This conductor takes current from a cable to the fixed contact of one breaker pole, under oil. Positions run along its centreline from the middle of the contact.

- The contact is a silver tip, 10 mm across, brazed on top. A moving contact presses on it with 23.5 N. If the two weld together, opening them tears upward at the tip.
- Two insulating slabs carry the conductor on one level, from -20 to 40 mm and from 151 to 220 mm. M4 threads are available at -14, 14 and 165 mm.
- The cable's M6 ring lug is bolted at 239 mm, with a nut underneath.
- Live straps run alongside, their near edges 14 mm from the centreline. A 3 mm rib stands in one of the gaps.
- 83.3 A continuous. At a fault's 6 kA peak, the return strap, 20 mm away between centres, pushes it sideways with 0.36 N/mm.
- Three poles per breaker, 3,000 pieces a year.

Contact, supports and cable lie on one line and one level, so the conductor is a straight strap, 268 mm long, laser-cut with its holes. Brazing the silver tip would leave plain copper soft. Chromium copper keeps its strength, so the screwed end stays tight.

It is 12 × 3 mm, or 2.3 A/mm². At the 4.5 mm screw holes that rises to 83.3 / 22.5 = 3.7 A/mm², over a few millimetres only. A width of 12 mm leaves 8 mm to the live straps on either side, enough for the rib.

A screw on each side of the tip, 14 mm from its centre, holds the strap down when a welded contact is torn open. The third screw is at 165 mm. Over the 151 mm between screws a fault pushes with 0.36 × 151 = 54 N, and the strap, bending across its 12 mm width, sees 54 × 151 / 8 / 72 = 14 MPa.

The cable end stands 28 mm beyond the slab, so that the nut can be reached from below.

The model, in OpenSCAD:

```openscad
// Line strap. x = 0 lies 65 mm from the middle of the contact, toward the cable; z = 0 is the underside.

$fn = 96;

clearance_m4 = 4.5;  // ISO 273 medium
close_fit_m6 = 6.4;  // ISO 273 fine
contact_slab_x = [-85, -25];
strap_w = 12;
strap_t = 3;
tip_screw_pitch = 28;
strap_screw_x = 100;
terminal_x = 174;
contact_x = -65;
strap_screw_xs = [contact_x - tip_screw_pitch / 2, contact_x + tip_screw_pitch / 2, strap_screw_x];

rear = contact_slab_x[0];
front = terminal_x + 9;
eps = 0.01;

module hole(d) {
    translate([0, 0, -eps])
        cylinder(d = d, h = strap_t + 2 * eps);
}

module strap() {
    difference() {
        translate([rear, -strap_w / 2, 0])
            cube([front - rear, strap_w, strap_t]);
        for (x = strap_screw_xs)
            translate([x, 0, 0])
                hole(clearance_m4);
        translate([terminal_x, 0, 0])
            hole(close_fit_m6);
    }
}

strap();
```
